At the outlet end of an underwater thruster, one piece must keep the propeller on its shaft and let the water close smoothly behind the hub. The shaft ends in a 6 mm long M4 thread that rises from a 5.4 mm shoulder; the propeller's hub, 15.4 mm across with a 6 mm bore, begins 0.3 mm behind that shoulder and pushes with about 55 N when running astern. It has to come off for service with a simple tool after months in salt water, and 1,000 a year are needed.

I turn it from 316, which stands salt water without a coating. The seat tightens on the shaft's 5.4 mm shoulder and not on the hub, so the clamping force never squeezes the propeller. A 15.4 mm flange overlaps the hub's 6 mm bore; 55 N over that ring is about 0.35 MPa.

The flange is as wide as the hub for the water's sake: one of 10.5 mm would hold the propeller too, but it leaves a step 2.45 mm wide bare all round, and the flow breaks away at its edge. From the flange's rim the outside closes in a single arc of 12 mm radius, which sets out in line with the hub's side and ends at a small flat tip, 2.6 mm across and 11.4 mm from the seat. The M4 thread is tapped 7.1 mm deep, beyond the shaft's 6 mm, so the nut seats before the thread bottoms.

A 2 mm cross hole near the tip takes a tommy bar, which tightens the nut and breaks its thread locker for service. It needs no spanner flats in the flow.

The model, in CadQuery:

```python
"""Cone nut. The face that seats on the shaft is x = 0."""

import math
import cadquery as cq

edge_break = 0.2
twist_point = 118
thread_d, thread_pitch = 4, 0.7
nut_x = 11.7
cone_tip_x, cone_tip_d, cone_flank_r = 0.3, 2.6, 12
flange_d, flange_t = 15.4, 0.8  # as wide as the hub, so that no step is left in the flow
tommy_x = 2.7
tommy_d = 2
cone_tap_depth, cone_drill_depth = 7.1, 8.2


def point_l(d, angle):
    """The length of a drill's point."""
    return d / 2 / math.tan(math.radians(angle / 2))


tap_drill = round(thread_d - thread_pitch, 2)
stations = cq.Workplane("XY", origin=(-nut_x, 0, 0))

nut = (
    stations
    .moveTo(cone_tip_x, 0)
    .lineTo(cone_tip_x, cone_tip_d / 2)
    .radiusArc((nut_x - flange_t, flange_d / 2), cone_flank_r)
    .lineTo(nut_x, flange_d / 2)
    .lineTo(nut_x, thread_d / 2 + edge_break)
    .lineTo(nut_x - edge_break, thread_d / 2)
    .lineTo(nut_x - cone_tap_depth, thread_d / 2)
    .lineTo(nut_x - cone_tap_depth, tap_drill / 2)
    .lineTo(nut_x - cone_drill_depth, tap_drill / 2)
    .lineTo(nut_x - cone_drill_depth - point_l(tap_drill, twist_point), 0)
    .close()
    .revolve(360, (0, 0, 0), (1, 0, 0))
)
tommy_hole = stations.moveTo(tommy_x, 0).circle(tommy_d / 2).extrude(flange_d, both=True)

result = nut.cut(tommy_hole)
```
